This part carries the left drive wheel of a 2.4 kg floor robot, holds its gears and motor, and swings as the suspension arm. Datum: the wheel's axle; x rearward, y up, z outboard from the gear chamber's floor.

- Gear axes (0, 0), (-19.8, 2.8), (-37.4, -1.0); tip radii 15.7, 14.8, 11.3. A cover closes the chamber at z -12; three 2.2 x 6.5 mm tapping screws hold it, at (19.5, 0), (-31, 18.5) and (-32, -14.5).
- Axle 5 mm, in two bushes 8 x 4 mm; the cover holds one at z -16 to -12.
- Two 2 mm gear pins end at z 0.8.
- Motor at (-44.6, 10.5), outboard: 24.4 mm can, 6.4 mm boss, two M2.5 holes 17 mm apart, screw heads 5 mm.
- Pivot pin 3 mm at (-62, -6); the outer support wall is at z 23.8.
- After a 19 degree drop it stops on an edge at (-40.3, 26.4) and works a switch above it.
- Wheel load 12 N at z 12; 0.24 N m.
- 100,000 a year.

One ABS moulding serves as case, motor mount and arm, so the gear centres and the pivot come from one tool. Walls are 1.8 mm with 0.6 degrees of draft, and the tool parts at the open rim, except at the finger, where the parting line steps to z -8. The strip of wall inboard of the finger, 1.7 mm thick, therefore narrows toward the rim by 0.6 degrees. If it widened like the other walls, by 4 x tan 0.6° = 0.04 mm, it would be an undercut for that step.

The outboard bush sits at z 0 to 4 in a 7.92 mm bore. It takes 12 x 26 / 16 = 19.5 N, or about 1 MPa on 5 x 4 mm. The gear pins are pressed into small bosses in the floor.

The motor's screws lie square to the line towards the last gear. Their heads then clear its teeth by about 2 mm.

The pivot sleeve runs out to z 23.4, which leaves 0.4 mm to the wall. Only its last 6 mm fit the pin, at 3.2 mm; the rest is relieved, so a long bore need not be accurate.

A 5 x 8 mm finger rises to y 36. Its rear face meets the stop, and its tip works the switch. Solid, it would be 5 mm thick on 1.8 mm walls, so its faces would sink and it would hold up the moulding cycle. It therefore has a slot from its inboard face, 1.6 mm wide, 6.2 mm deep and up to y 34.3. The slot's foot follows the chamber's round wall, which leaves 1.7 to 1.9 mm all round.

CAD program (build123d, mm):

```python
"""Left gear case."""

import math
from functools import cache
from build123d import *

LEFT, RIGHT = -1, 1
SIDES = (LEFT, RIGHT)
ADD = Mode.ADD
CUT = Mode.SUBTRACT
TOOL = Mode.PRIVATE
DRAFT = 1  # degrees, where no other draft is given: here only on the outboard bush's boss
FINE_DRAFT = 0.6  # degrees, on the walls, arm, finger, pivot sleeve and screw bosses
SMALL = (2.2, 6.5, 4.2, 1.8, 1.7, 2.5, 4.6)
CASE_Y = 104
CASE_WALL, CASE_DEEP = 1.8, 12
WHEEL_STAGES = ((0.8, 12, 38, 172), (0.6, 12, 48, 192), (0.5, 10, 44, 122))  # from the axle: module, pinion, wheel, direction
SHIFT = 0.4
PIVOT = (-62, -6)
PIVOT_D = 3
PIVOT_PLAY = 0.2
GEAR_PIN_D = 2
GEAR_PIN_Z = (-15.2, 0.8)
AXLE_D = 5
BUSH_D = 8
BUSH_L = 4
CASE_SCREWS = ((19.5, 0), (-31, 18.5), (-32, -14.5))
FINGER_X = (-57, -52)
FINGER_TOP = 36
FINGER_Z = (-8, 0)
FENDER_Y = (84.4, 129.6)
FENDER_WALL = 1.8
MOTOR_HOLES = 17
MOTOR_BOSS = 6.4


def polar(r, angle, centre=(0, 0)):
    return centre[0] + r * math.cos(math.radians(angle)), centre[1] + r * math.sin(math.radians(angle))


def lean(height, draft=DRAFT):
    return abs(height) * math.tan(math.radians(draft))


def train(stages, phase=0):
    """Centres of a gear train from its output, and the angle at which each gear's first tooth meshes."""
    centres, phases = [(0, 0)], [phase]
    for module, pinion, wheel, way in stages:
        centres.append(polar(module * (pinion + wheel) / 2, way, centres[-1]))
        phases.append(way + 180 - (180 - wheel * (way - phases[-1])) / pinion)
    return centres, phases


def tip_r(module, teeth, shift):
    return module * (teeth / 2 + 1 + shift - 0.1 * (shift > 0))


WHEEL_GEARS, WHEEL_PHASES = train(WHEEL_STAGES)
WHEEL_ROOMS = [*(tip_r(m, z, -SHIFT) + 0.6 for m, _, z, _ in WHEEL_STAGES), 11.5]
WHEEL_MOTOR_TURN = WHEEL_STAGES[-1][3] + 90


def plate(x, y, r=0, grow=0):
    """A rectangle over the ranges x and y (or +-y) with corner radius r, grown all round."""
    (x0, x1), (y0, y1) = (v if isinstance(v, tuple) else (-v, v) for v in (x, y))
    with BuildSketch() as outline:
        with Locations(((x0 + x1) / 2, (y0 + y1) / 2)):
            size = abs(x1 - x0) + 2 * grow, abs(y1 - y0) + 2 * grow
            RectangleRounded(*size, r + grow) if r else Rectangle(*size)
    return outline.sketch


def link(a, b, width):
    """A slot whose end arcs are centred on a and b."""
    with BuildSketch() as outline:
        with Locations(Location(((a[0] + b[0]) / 2, (a[1] + b[1]) / 2, 0), math.degrees(math.atan2(b[1] - a[1], b[0] - a[0])))):
            SlotCenterToCenter(math.dist(a, b), width)
    return outline.sketch


def pad(sketch, z0, z1, draft=DRAFT, mode=ADD, at=(Location(),)):
    """Extrudes a sketch from z0, where it has its size, to z1, narrowing by the draft; once at each place."""
    with BuildPart() as feature:
        for face in sketch.faces():
            extrude(face if face.normal_at().Z > 0 else -face, abs(z1 - z0), dir=(0, 0, 1), taper=draft)
        if z1 < z0:
            mirror(about=Plane.XY, mode=Mode.REPLACE)
    solids = [solid.moved(place * Pos(0, 0, z0)) for place in at for solid in feature.solids()]
    if mode != TOOL:
        add(solids, mode=mode)
    return solids


def turn(profile, places=((0, 0),), mode=ADD):
    """Revolves a profile of (r, z) points about upright axes; a third number is the radius of the arc that leads to the point."""
    with BuildPart() as feature:
        with BuildSketch(Plane.XZ):
            with BuildLine():
                for a, b in zip(profile, [*profile[1:], profile[0]]):
                    RadiusArc(a[:2], b[:2], b[2]) if len(b) > 2 else Line(a[:2], b)
            make_face()
        revolve(axis=Axis.Z)
    solids = [feature.solids()[0].moved(p if isinstance(p, Location) else Pos(*p)) for p in places]
    if mode != TOOL:
        add(solids, mode=mode)
    return solids


def post(d, root, tip, places=((0, 0),), draft=DRAFT, mode=ADD, lead=0):
    """A round boss, pin or pocket, d across at its tip and wider toward its root; lead chamfers the tip."""
    end = [(d / 2, tip - math.copysign(lead, tip - root)), (d / 2 - lead, tip)] if lead else [(d / 2, tip)]
    return turn([(0, root), (d / 2 + lean(abs(tip - root) - lead, draft), root), *end, (0, tip)], places, mode)


def bore(d, mouth, end, places=((0, 0),), lead=0.3, draft=0, ramp=None):
    """A cored hole, d across at its end, with a lead-in at its mouth that is ramp long."""
    step = math.copysign(ramp or lead, end - mouth)
    r = d / 2 + lean(abs(end - mouth) - abs(step), draft)
    return turn([(0, mouth), *([(r + lead, mouth)] * bool(lead)), (r, mouth + step), (d / 2, end), (0, end)], places, CUT)


def pilot(screw, mouth, end, places):
    return bore(screw[4] - 2 * lean(end - mouth, FINE_DRAFT), mouth, end, places, draft=FINE_DRAFT)


def motor_screw_points(centre, angle):
    return [polar(s * MOTOR_HOLES / 2, angle, centre) for s in SIDES]


def arm_link(width, short=0):
    """The suspension arm from the pivot to the gears."""
    gears = [(a + b) / 2 for a, b in zip(*WHEEL_GEARS[2:])]
    return link(polar(short, math.degrees(math.atan2(gears[1] - PIVOT[1], gears[0] - PIVOT[0])), PIVOT), gears, width)


def finger_plan(grow=0):
    return plate(FINGER_X, (WHEEL_GEARS[3][1], FINGER_TOP), grow=grow)


@cache
def make_left_gear_case():
    split, motor, pins = -CASE_DEEP, WHEEL_GEARS[3], WHEEL_GEARS[1:3]
    sleeve_end = FENDER_Y[1] - CASE_Y - FENDER_WALL - 0.4
    with BuildPart() as core:  # the tool's inboard half at the finger: the wall narrows toward the rim there, and a slot keeps the finger thin-walled
        pad(finger_plan(), split, FINGER_Z[0], 0)
        pad(finger_plan(-1.7), FINGER_Z[0], -CASE_WALL, FINE_DRAFT)
        post(2 * (WHEEL_ROOMS[3] + CASE_WALL - 0.1), 0, split, [motor], FINE_DRAFT, CUT)
    with BuildPart() as case:
        for centre, r in zip(WHEEL_GEARS, WHEEL_ROOMS):
            post(2 * (r + CASE_WALL - lean(CASE_WALL - split, FINE_DRAFT)), split, CASE_WALL, [centre], FINE_DRAFT)
        pad(arm_link(10), split, CASE_WALL, FINE_DRAFT)
        post(5.5, split, CASE_WALL, CASE_SCREWS, FINE_DRAFT)
        pad(finger_plan(), *FINGER_Z, FINE_DRAFT)  # stops the drop and works its switch
        add(core.part, mode=CUT)
        post(7.6, 0, sleeve_end, [PIVOT], FINE_DRAFT)
        post(BUSH_D + 4, 0, BUSH_L + 1.2)
        for centre, r in zip(WHEEL_GEARS, WHEEL_ROOMS):
            post(2 * (r - 0.1), split, 0, [centre], FINE_DRAFT, CUT)
        pad(arm_link(6.4, 7.5), split, 0, FINE_DRAFT, CUT)
        post(4.6, 0.5, -0.8, pins, 0)
        bore(GEAR_PIN_D - 0.03, -0.8, GEAR_PIN_Z[1], pins, 0.2)
        bore(BUSH_D - 0.08, 0, BUSH_L, ramp=1.1)
        bore(AXLE_D + 0.6, BUSH_L, BUSH_L + 1.2, lead=0)
        bore(MOTOR_BOSS + 0.1, CASE_WALL, 0, [motor])
        bore(2.7, 0, CASE_WALL, motor_screw_points(motor, WHEEL_MOTOR_TURN), 0)
        post(4.4, split, sleeve_end - 6, [PIVOT], FINE_DRAFT, CUT)
        bore(PIVOT_D + PIVOT_PLAY, sleeve_end - 6, sleeve_end, [PIVOT], 0.6, FINE_DRAFT)
        pilot(SMALL, split, 0, CASE_SCREWS)
    return case.part


result = make_left_gear_case()
```
